The thumb of a robot hand swivels 90° on a block that also holds its two motors. Design that block; one per hand, 100 a year.

Origin on the swivel axis, z up, y to the back.
- Palm frame: flat face at y 18, free behind the thumb.
- Swivel shaft: 3.96 mm, in two bushes 6 mm outside and 3 mm long. Their flanges need faces at z 19.8 and -20.3.
- Motors: 14 mm, along x, at y 10.5, z -1 and -15.3. Front faces at x -19, 8 mm pilots, two M1.6 screws each, 11 mm apart in y.
- Worms: 7.9 mm across, centred at x 0. Each ends in a 3 mm journal in a bush of 4.5 mm outside, starting at x 4.3.
- The thumb's upper lug, z 12.6 to 16.7, has a square corner with faces 8.5 mm from the axis and must stop at both ends.
- A rope drum's lug, z 1.3 to 3.3, radius 7.8 to 10, needs a landing at y 6.6. The drum's flange, 22 mm across, turns above it from z 3.3.

Each worm pushes with up to 210 N along its axis. Worm and wheel must stay in line within hundredths.

Alignment decides this part: two motors, two far bushes and the swivel bores all set how the worms mesh. I mill it from one piece of 7075 and bore each pair of seats in line.

A 5 mm wall at x -19 carries both motors. Two arms, 3.4 and 3.2 mm thick, hold the swivel bushes. A column 4.2 mm thick takes the worms' far ends, and its front face at y 6.6 is the landing for the drum's lug. Alone the column would stand free at its head, so a tie from y 11 back joins it to the upper arm and closes the frame.

Two lugs with faces at x -8.5 and 8.5 catch the thumb's square corner at 0 and 90°.

The back is flat against the palm frame, with three M3 threads and two 2.5 mm dowel holes. The dowels stand 41.5 mm apart along the motor wall, which fixes the angle well. The upper arm's outer edge is chamfered.

Where the lower arm meets the motor wall and the column, sharp inside corners couldn't be milled: column, stops and upper arm bar the way along x and z. Both corners have a radius of 1.6 mm, for a 3 mm cutter from the back. The pilot bores run on 1.6 mm past the wall, because the radius there would otherwise bar the lower worm's way in.

The part in build123d (millimetres):

```python
"""Thumb block."""

import functools
import math
from collections import namedtuple
from build123d import *

Hole = namedtuple("Hole", "at way d depth kind sink", defaults=("drill", 0))
PITCH = {1.6: 0.35, 2: 0.4, 2.5: 0.45, 3: 0.5, 4: 0.7, 5: 0.8}
CORNER = 1.6  # inside corners left by a 3 mm cutter
DEEP_CORNER = 2.1  # inside corners left by a 4 mm cutter
TIGHT = -0.01
BUSH_D = 4.5
MODULE = 0.5
WORM_D = 7
THUMB_TEETH = 28
THUMB_CENTRES = (WORM_D + MODULE * THUMB_TEETH) / 2
MOTOR_FACE = -19
MOTOR_BOLTS = 11
PILOT_D = 8
MOTOR_WALL = 5
JOURNAL = 4.3
BRIDGE_HALF = 3.9
SWIVEL = (28, -18, 105)
THUMB_MESH = 1.9
SWIVEL_WHEEL, BEND_WHEEL = -17.2, -2.9
LOWER_ARM, UPPER_ARM, ARM_CHAMFER = (-23.5, -20.3), (19.8, 23.2), 1.4
SWIVEL_BUSH_D = 6
SWIVEL_STOP, STOP_LUG = 8.5, (4, 13)  # the upper lug's square corner swings between two lugs of the block, which begin at this y and z
COLUMN_END = 8.5  # the column that carries the worms' bushes reaches to this x
TIE_FRONT, TIE_FOOT = 11, 1  # a tie joins its head to the upper arm, behind the drum's flange and above the motor's screw: from this y and z
BLOCK_BACK = -SWIVEL[1]
BLOCK_SCREWS, BLOCK_DOWELS = [(-16.5, 14), (-16.5, -8.15), (9, 20)], [(-16.5, 20.5), (-16.5, -21)]  # x, z
X, Y, Z = Vector(1, 0, 0), Vector(0, 1, 0), Vector(0, 0, 1)
FAR = 200


def outline(points):
    """A closed sketch through (u, v) corners; a third number rounds that corner."""
    spots, ends = [Vector(p[0], p[1]) for p in points], []
    for k, p in enumerate(points):
        at, radius = spots[k], p[2] if len(p) > 2 else 0
        a, b = (spots[k - 1] - at).normalized(), (spots[(k + 1) % len(spots)] - at).normalized()
        half = math.radians(a.get_angle(b)) / 2
        back, middle = radius / math.tan(half), radius / math.sin(half) - radius
        ends.append((at + a * back, at + (a + b).normalized() * middle, at + b * back) if radius else (at, None, at))
    edges = []
    for (start, middle, end), following in zip(ends, ends[1:] + ends[:1]):
        if middle is not None:
            edges.append(Edge.make_three_point_arc(start, middle, end))
        if (following[0] - end).length > 1e-6:
            edges.append(Edge.make_line(end, following[0]))
    return Face(Wire(edges))


def panel(u0, u1, v0, v1, radius=0):
    return outline([(u0, v0, radius), (u1, v0, radius), (u1, v1, radius), (u0, v1, radius)])


def placed(axis, sketch, at):
    """The sketch square to an axis. Its (u, v) are (y, z) for X, (x, z) for Y and (x, y) for Z."""
    return Plane(axis * at, x_dir=Y if axis == X else X, z_dir=-Y if axis == Y else axis) * sketch


def pad(axis, sketch, start, end, mode=Mode.ADD):
    extrude(placed(axis, sketch, start), amount=abs(end - start), dir=axis * math.copysign(1, end - start), mode=mode)


def cut(axis, sketch, start=-FAR, end=FAR):
    pad(axis, sketch, start, end, Mode.SUBTRACT)


def prism(axis, sketch, start=-FAR, end=FAR):
    return Solid.extrude(placed(axis, sketch, start), axis * (end - start))


def pilot_depth(hole):
    """How deep the drill goes, at full diameter, for a blind tapped or reamed hole."""
    return hole.depth + (2 * PITCH[hole.d] if hole.kind == "blind tap" else 0.6)


def drill(holes):
    for h in holes:
        r, lip = h.d / 2, max(h.sink - h.d, 0) / 2
        profile = [(0, -0.6), (r + lip + 0.6, -0.6), (r, lip)] if lip else [(0, -0.6), (r, -0.6)]
        if h.kind.startswith("blind"):
            core = r - (PITCH[h.d] / 2 if h.kind == "blind tap" else 0.05)
            profile += [(r, h.depth), (core, h.depth), (core, pilot_depth(h)), (0, pilot_depth(h) + core / math.tan(math.radians(70)))]
        else:
            profile += [(r, h.depth + 0.05), (0, h.depth + 0.05 + (r / math.tan(math.radians(59)) if h.kind == "rope" else 0))]
        revolve(Plane(h.at, z_dir=h.way) * (Plane.XZ * outline(profile)), Axis(h.at, h.way), mode=Mode.SUBTRACT)


MOTOR_SCREWS = [(0, -MOTOR_BOLTS / 2), (0, MOTOR_BOLTS / 2)]
WALL_FACE = MOTOR_FACE + MOTOR_WALL
WORM_LEVELS = (BEND_WHEEL + THUMB_MESH, SWIVEL_WHEEL + THUMB_MESH)
COLUMN_TOP = WORM_LEVELS[0] + BRIDGE_HALF
BLOCK_HOLES = [Hole((0, 0, LOWER_ARM[0]), Z, SWIVEL_BUSH_D, UPPER_ARM[1] - LOWER_ARM[0], "ream", SWIVEL_BUSH_D + 0.5),
               *[Hole((MOTOR_FACE, THUMB_CENTRES, z), X, PILOT_D, MOTOR_WALL + CORNER, "ream", PILOT_D + 0.5) for z in WORM_LEVELS],
               *[Hole((JOURNAL, THUMB_CENTRES, z), X, BUSH_D, COLUMN_END - JOURNAL, "ream") for z in WORM_LEVELS],
               *[Hole((MOTOR_FACE, THUMB_CENTRES + y, z), X, 1.8, MOTOR_WALL) for z in WORM_LEVELS for _, y in MOTOR_SCREWS],
               *[Hole((x, BLOCK_BACK, z), -Y, 3, 4.8, "blind tap", 3.3) for x, z in BLOCK_SCREWS],
               *[Hole((x, BLOCK_BACK, z), -Y, 2.5 + TIGHT, 4.2, "blind ream", 2.8) for x, z in BLOCK_DOWELS]]
ARM_NOSE = [(-6, -6, 6), (12, -6, 7)]


def arm_chamfer():
    """What is taken off the upper arm's top edge; on the left it runs out level with the shaft."""
    (left, front, _), (right, _, _) = ARM_NOSE
    foot, far = UPPER_ARM[1] - ARM_CHAMFER, 2 * BLOCK_BACK
    rim = prism(Z, outline([(left - 1, 0), (left - 1, front - 1), (right + 1, front - 1), (right + 1, far), (0, far), (0, 0)]), foot, UPPER_ARM[1])
    kept = Solid.extrude_taper(placed(Z, outline([(left, 2 * far), *ARM_NOSE, (right, 2 * far)]), foot), Z * ARM_CHAMFER, 45)
    return [rim.cut(kept), Pos(left, 0, foot) * Solid.make_cone(0, ARM_CHAMFER, ARM_CHAMFER)]


@functools.cache
def make_thumb_block():
    back, y, (front, low) = BLOCK_BACK, THUMB_CENTRES, STOP_LUG
    with BuildPart() as block:
        pad(X, panel(3, back, LOWER_ARM[0], UPPER_ARM[1]), MOTOR_FACE, WALL_FACE)  # motor wall
        pad(Z, outline([(WALL_FACE, back), (WALL_FACE, front), (-6, front, DEEP_CORNER), *ARM_NOSE, (12, back)]), *UPPER_ARM)
        pad(Z, outline([(WALL_FACE, back), (WALL_FACE, 7), (-5.3, 7, DEEP_CORNER), (-5.3, -5.3, 5.3), (5.3, -5.3, 5.3), (5.3, 4, 3), (COLUMN_END, 6), (COLUMN_END, back)]), *LOWER_ARM)
        pad(Y, outline([(MOTOR_FACE, low - 3), (WALL_FACE, low - 3), (WALL_FACE, low, 2.6), (-SWIVEL_STOP, low), (-SWIVEL_STOP, UPPER_ARM[0], 2.6), (SWIVEL_STOP, UPPER_ARM[0], 2.6),
                        (SWIVEL_STOP, low), (12, low), (12, UPPER_ARM[1]), (MOTOR_FACE, UPPER_ARM[1])]), front, back)  # the swivel's two stops
        pad(Y, outline([(2.5, UPPER_ARM[1]), (2.5, UPPER_ARM[0]), (5.5, UPPER_ARM[0], 2.6), (5.5, low), (JOURNAL, COLUMN_TOP), (JOURNAL, TIE_FOOT), (COLUMN_END, TIE_FOOT),
                        (COLUMN_END, low, 2.6), (12, low), (12, UPPER_ARM[1])]), TIE_FRONT, back)  # boss for the outer screw, and the column's tie
        pad(X, panel(y - BRIDGE_HALF, y + BRIDGE_HALF, LOWER_ARM[1], COLUMN_TOP), JOURNAL, COLUMN_END)  # column for the worms' bushes
        for x, side, start, end in ((WALL_FACE, 1, 7, back), (JOURNAL, -1, y - BRIDGE_HALF, y + BRIDGE_HALF)):  # the lower arm's inside corners, milled from the back
            z = LOWER_ARM[1]
            pad(Y, outline([(x, z, CORNER), (x + 2 * side, z), (x + 2 * side, z - 1), (x - side, z - 1), (x - side, z + 2), (x, z + 2)]), start, end)
        cut(Z, panel(-5.5, 2.5, 7.5, back - 3, DEEP_CORNER), UPPER_ARM[0], FAR)
        add(arm_chamfer(), mode=Mode.SUBTRACT)
        drill(BLOCK_HOLES)
    return block.part


result = make_thumb_block()
```
